Welders need a fixed mark on the robot itself, to which they can drive the torch and see whether its wire tip is still where the program expects it. The mark stands upright on a level steel shelf 6.35 mm thick, over a 6.6 mm hole, and an M6 x 16 screw comes up from below. It is touched lightly at most, has to be easy to see and reach from above, and lives among fume and spatter. One per robot makes 1,500 a year.

A turned post with a flat top and a round edge stays in place and shows the tip's height, and a dot in the middle of the top shows the tip's place sideways. The top is 24 mm across, and if it were bare, only its edge could be aimed at: a tip that drifts 2 mm along the edge comes only 0.17 mm off it. The dot is 1 mm across and 0.5 mm deep, and is drilled in the same clamping. The wire is 1.2 mm thick, so its tip can't drop into the dot, and still shows the height.

It is 110 mm high, which keeps the tip well clear of the shelf and the top within the arm's reach. The wire tip lies 367 mm from the wrist's centre. The shoulder's range ends at 105 degrees back, and the elbow's at 86 degrees down. Five degrees before both ends, the middle of the top is 362 mm from the wrist's centre, and one degree less of elbow makes that 367 mm, so the tip reaches it. The wrist bends about 130 of its 135 degrees for this. With a post 50 mm high, the distance five degrees before both ends would be 399 mm, and the tip would fall 32 mm short; it would reach the middle of the top only at the very ends of both ranges. The foot is 28 mm across and 26 high, and gives a broad seat; above it the post is 24 mm across.

The M6 thread is 12 mm deep. The screw has 16 − 6.35 = 9.65 mm left after the shelf, so it pulls tight before it reaches the end of the thread.

Aluminium 6061-T6 turns quickly and doesn't rust, so the bare faces keep their size. All outer edges have a 0.5 mm chamfer. The post has no mark for direction, as it looks the same from every side.

The part in build123d (millimetres):

```python
"""Reference pin."""

from collections import namedtuple
from math import acos, atan2, cos, degrees, hypot, radians, sin, tan
from build123d import *

def polar(r, angle, at=(0, 0)):
    return at[0] + r * cos(radians(angle)), at[1] + r * sin(radians(angle))


Flat = namedtuple("Flat", "side level")
Bore = namedtuple("Bore", "side level d depth at fit", defaults=((0, 0), False))
Pocket = namedtuple("Pocket", "side level arcs depth")
Tapped = namedtuple("Tapped", "side level points d depth")
Reamed = namedtuple("Reamed", "side level points d depth")
Slanted = namedtuple("Slanted", "hole places side", defaults=(None,))  # a hole at places that lie on none of the six sides
PITCH = {3: 0.5, 4: 0.7, 5: 0.8, 6: 1, 8: 1.25, 10: 1.5, 12: 1.75, 16: 2}
TAP_DRILL = {3: 2.5, 4: 3.3, 5: 4.2, 6: 5, 8: 6.8, 10: 8.5, 12: 10.2, 16: 14}
TAP_RUN_OUT = 2.5  # pitches of drilled hole under a thread
LEAD_IN = 0.5
Turned = namedtuple("Turned", "outside inside")
POINTER_H = 110  # the arm reaches the top before shoulder and elbow come to their ends
POINTER = Turned([(28, 0, 26), (24, 26, POINTER_H)], [])  # the torch's tip is checked against it
POINTER_CUTS = [Tapped("-Z", 0, [(0, 0)], 6, 12), Bore("+Z", POINTER_H, 1, 0.5)]  # screw thread, and the dot that the wire is aimed at


def point(side, level, u=0, v=0):
    return Vector({"X": (level, u, v), "Y": (u, level, v), "Z": (u, v, level)}[side[-1]])


def outward(side):
    return point(side, -1 if side[0] == "-" else 1)


def spot(side, level, at=(0, 0), turn=0):
    """A place on a face: z points out of it, and x lies `turn` degrees from u toward v."""
    return Plane(point(side, level, *at), point(side, 0, *polar(1, turn)), outward(side)).location


def tangents(arcs):
    """Where the straight runs leave and meet the arcs (u, v, r), which go round anticlockwise; r < 0 is hollow, r = 0 a corner."""
    runs = []
    for (u, v, r), (u2, v2, r2) in zip(arcs, arcs[1:] + arcs[:1]):
        normal = degrees(atan2(v2 - v, u2 - u) - acos((r - r2) / hypot(u2 - u, v2 - v)))
        runs.append((polar(r, normal, (u, v)), polar(r2, normal, (u2, v2)), normal))
    return runs


def contour(arcs, grow=0):
    """The sketch bounded by these arcs and the tangents between them."""
    arcs = [(u, v, r + grow) for u, v, r in arcs]
    runs = tangents(arcs)
    with BuildSketch() as sketch:
        with BuildLine():
            for (u, v, r), (_, start, before), (end, onward, after) in zip(arcs, runs[-1:] + runs, runs):
                if r:
                    turn = (after - before) % 360 if r > 0 else -((before - after) % 360)
                    ThreePointArc(start, polar(r, before + turn / 2, (u, v)), end)
                Line(end, onward)
        make_face()
    return sketch.sketch


def corner_arcs(corners):
    """The arcs of a polygon whose corners are (u, v) or (u, v, radius)."""
    if sum(a[0] * b[1] - a[1] * b[0] for a, b in zip(corners, corners[1:] + corners[:1])) < 0:
        corners = corners[::-1]
    arcs = []
    for a, b, c in zip(corners[-1:] + corners, corners, corners[1:] + corners[:1]):
        come, go = degrees(atan2(b[1] - a[1], b[0] - a[0])), degrees(atan2(c[1] - b[1], c[0] - b[0]))
        turn = (go - come + 180) % 360 - 180
        r = (b[2] if turn > 0 else -b[2]) if len(b) > 2 else 0
        arcs.append((*polar(r / cos(radians(turn / 2)), come + turn / 2 + 90, b), r))
    return arcs


def polygon(corners):
    return contour(corner_arcs(corners))


def across(axis, level):
    return {"X": Plane.YZ.offset(level), "Y": Plane.XZ.offset(-level), "Z": Plane.XY.offset(level)}[axis]


def pad(sketch, axis, start, end, edge=0, mode=Mode.ADD, draft=0):
    """Extrudes a sketch from one level to another; `edge` rounds the far end, or (near, far) both, and `draft` narrows it."""
    with BuildPart() as feature:
        way = point(axis, end - start).normalized()
        extrude([face if face.normal_at().dot(way) > 0 else -face for face in (across(axis, start) * sketch).faces()], amount=abs(end - start), taper=draft)
        for level, r in zip((start, end), edge if isinstance(edge, tuple) else (0, edge)):
            if r:
                fillet(edges_at(feature, axis, level), r)
    add(feature.part, mode=mode)


def cut(sketch, axis, start, end, edge=0, draft=0):
    pad(sketch, axis, start, end, edge, Mode.SUBTRACT, draft)


def spin(section, at=Location(), mode=Mode.ADD):
    """Revolves a section of corners (r, z) or (r, z, radius) about the z axis of a place, or of each of several."""
    with BuildPart() as feature:
        revolve(Plane.XZ * polygon(section), axis=Axis.Z)
    add([place * feature.part for place in (at if isinstance(at, list) else [at])], mode=mode)


def edges_at(builder, axis, level):
    way = point(axis, 1)
    return [e for e in builder.edges() if all(abs((e @ t).dot(way) - level) < 1e-4 for t in (0, 0.4, 1))]


def hole_section(f):
    """The section of a bore or hole, with its mouth at z = 0."""
    r, above = f.d / 2, 0.5
    if isinstance(f, Bore):
        mouth = [(r, -LEAD_IN), (r + LEAD_IN, 0), (r + LEAD_IN, above)] if f.fit else [(r, above)]
        return [(0, above), (0, -f.depth), (r, -f.depth), *mouth]
    if isinstance(f, Tapped):
        core, floor = TAP_DRILL[f.d] / 2, f.depth + TAP_RUN_OUT * PITCH[f.d]
        return [(0, above), (0, -floor - core * tan(radians(20))), (core, -floor), (core, -f.depth), (r, -f.depth), (r, above)]
    if isinstance(f, Reamed):
        return [(0, above), (0, -f.depth - 1 - (r - 0.1) * tan(radians(20))), (r - 0.1, -f.depth - 1), (r - 0.1, -f.depth), (r, -f.depth), (r, above)]
    mouth = [(r, -f.sink[1]), (f.sink[0] / 2, -f.sink[1]), (f.sink[0] / 2, above)] if f.sink else [(r, above)]
    return [(0, above), (0, -f.depth - 0.5), (r, -f.depth - 0.5), *mouth]


def machine(features):
    """Cuts the bores, pockets and holes of a list, and leaves flats as drawn."""
    for f in features:
        if isinstance(f, Pocket):
            sign = -1 if f.side[0] == "-" else 1
            cut(contour(f.arcs), f.side[1], f.level + sign * 0.5, f.level - sign * f.depth)
        elif isinstance(f, Slanted):
            spin(hole_section(f.hole), f.places, Mode.SUBTRACT)
        elif not isinstance(f, Flat):
            spin(hole_section(f), [spot(f.side, f.level, p) for p in ([f.at] if isinstance(f, Bore) else f.points)], Mode.SUBTRACT)


def turned_line(steps, way):
    """The corners (r, z) along a row of steps, with a chamfer on each edge that stands out; way is 1 outside and -1 inside."""
    line = []
    for k, (d, start, end) in enumerate(steps):
        for near, z, inward in ((k - 1, start, 1), (k + 1, end, -1)):
            rise = way * (d - steps[near][0]) / 2 if 0 <= near < len(steps) else 9
            edge = LEAD_IN if d > 20 else 0.3
            corner = [(d / 2 - way * edge, z), (d / 2, z + inward * edge)] if rise > edge else [(d / 2, z)]
            line += corner[::inward]
    return line


def turn(piece):
    outside = turned_line(piece.outside, 1)
    spin(outside + (turned_line(piece.inside, -1) or [(0, outside[0][1]), (0, outside[-1][1])])[::-1])


piece = POINTER
features = POINTER_CUTS

with BuildPart() as part:
    turn(piece)
    machine(features)

result = part.part
```
